Two upright walls carry the solar panel, nose plate and wing of a toy car above its flat deck. One design should serve left and right; 100,000 a year.

Datum: deck's top face, midway between the axles; x aft, z up, mm.

- Deck, 2.5 thick: slots 9.92 x 2.6 centred at x -26 and 30.
- A slope line starts at x -60.5, z 2.5 and rises aft at 15 degrees. The nose plate, 2.5 thick, lies on it with a 10.92 x 2.6 slot centred 10 along.
- The panel's mounting strip lies on the same line from 25.5 to 75.5 along.
- The wing, 2.5 thick, has its underside through x 50, z 33.5, rising aft at 3 degrees, with a 5.92 x 2.6 slot centred there.
- Loads on one wall: up to 57 N down from the panel, when a hand leans on its edge, and 14 N from the wing.
- Children handle it, and the outline changes each season.

A flat plate with no handed features fits either side, so I cut one outline from 2.5 mm plywood by laser. A change of style then costs no tool.

The top edge follows the two given lines. It runs straight at 15 degrees under nose plate and panel, then rises more steeply to the wing's seat. That seat starts 5.5 mm ahead of the middle of the wing's tab, so the wing rests on a shoulder there. Even if the panel's 57 N rests on half of the 50 x 2.5 mm strip, that is only 0.9 MPa.

Tabs stand 2.5 mm high, the thickness of the plates they enter: two of 10 mm below, one of 11 mm for the nose and one of 6 mm for the wing. Each is 0.08 mm longer than its slot and holds by itself while glue sets. Chamfers of 0.4 mm lead them in. The top rear corner is rounded to 10 mm, and a 15 mm radius blends the end of the slope.

CAD program (FreeCAD, mm):

```python
"""Side wall, drawn flat: x runs aft and y runs up (the brief's z) from the brief's datum; z is the thickness."""

import FreeCAD as App
import Part
from FreeCAD import Vector
from math import cos, radians, sin, tan

PLY = 2.5
TAB_LEAD = 0.4  # chamfer on the corners of a tab
WALL_FRONT, WALL_REAR, WALL_TIP, WALL_CORNER = -60.5, 63, 2.5, 10
SLOPE, SLOPE_END, SLOPE_BLEND = 15, 38, 15
WALL_TAB, WALL_TAB_X = 10, (-26, 30)
NOSE_AT = 10  # along the slope from the wall's tip
NOSE_TAB = 11
WING_X, WING_HEIGHT, WING_TILT = 50, 33.5, 3
WING_TAB = 6
WING_SEAT = 5.5  # the wall carries the wing this far ahead of the tab's middle
DRAFT = 1


def lean(height, angle=DRAFT):
    """How far a line at that angle rises over a run, which is passed as height."""
    return height * tan(radians(angle))


def on_slope(along):
    """A point of the wall's sloping edge, in the wall's own plane."""
    return WALL_FRONT + along * cos(radians(SLOPE)), WALL_TIP + along * sin(radians(SLOPE))


def on_wing_seat(x):
    """The point of the wall's top edge at x, in the wall's own plane."""
    return x, WING_HEIGHT + lean(x - WING_X, WING_TILT)


def plate(points):
    """A plate of the wall's thickness with that outline."""
    corners = [Vector(x, y, 0) for x, y in points]
    return Part.Face(Part.makePolygon(corners + corners[:1])).extrude(Vector(0, 0, PLY))


def corner(shape, x, y):
    """The upright edge at the corner of the outline that lies at that point."""
    middle = Vector(x, y, PLY / 2)
    return [e for e in shape.Edges if e.CenterOfMass.distanceToPoint(middle) < 0.001]


def tab(length, at, angle, height=PLY):
    """A tab that stands on the line through that point at that angle, rooted as deep as it is high."""
    half = length / 2
    shape = plate([(-half, -height), (half, -height), (half, height - TAB_LEAD), (half - TAB_LEAD, height),
                   (-half + TAB_LEAD, height), (-half, height - TAB_LEAD)])
    shape.Placement = App.Placement(Vector(*at, 0), App.Rotation(Vector(0, 0, 1), angle))
    return shape


slope_length = (SLOPE_END - WALL_FRONT) / cos(radians(SLOPE))
wall = plate([(WALL_FRONT, 0), (WALL_REAR, 0), on_wing_seat(WALL_REAR), on_wing_seat(WING_X - WING_SEAT),
              on_slope(slope_length), on_slope(0)])
wall = wall.makeFillet(WALL_CORNER, corner(wall, *on_wing_seat(WALL_REAR)))
wall = wall.makeFillet(SLOPE_BLEND, corner(wall, *on_slope(slope_length)))

tabs = [tab(WALL_TAB, (x, 0), 180) for x in WALL_TAB_X]
tabs.append(tab(NOSE_TAB, on_slope(NOSE_AT), SLOPE))
tabs.append(tab(WING_TAB, on_wing_seat(WING_X), WING_TILT))

result = wall.multiFuse(tabs).removeSplitter()
Part.show(result)
```
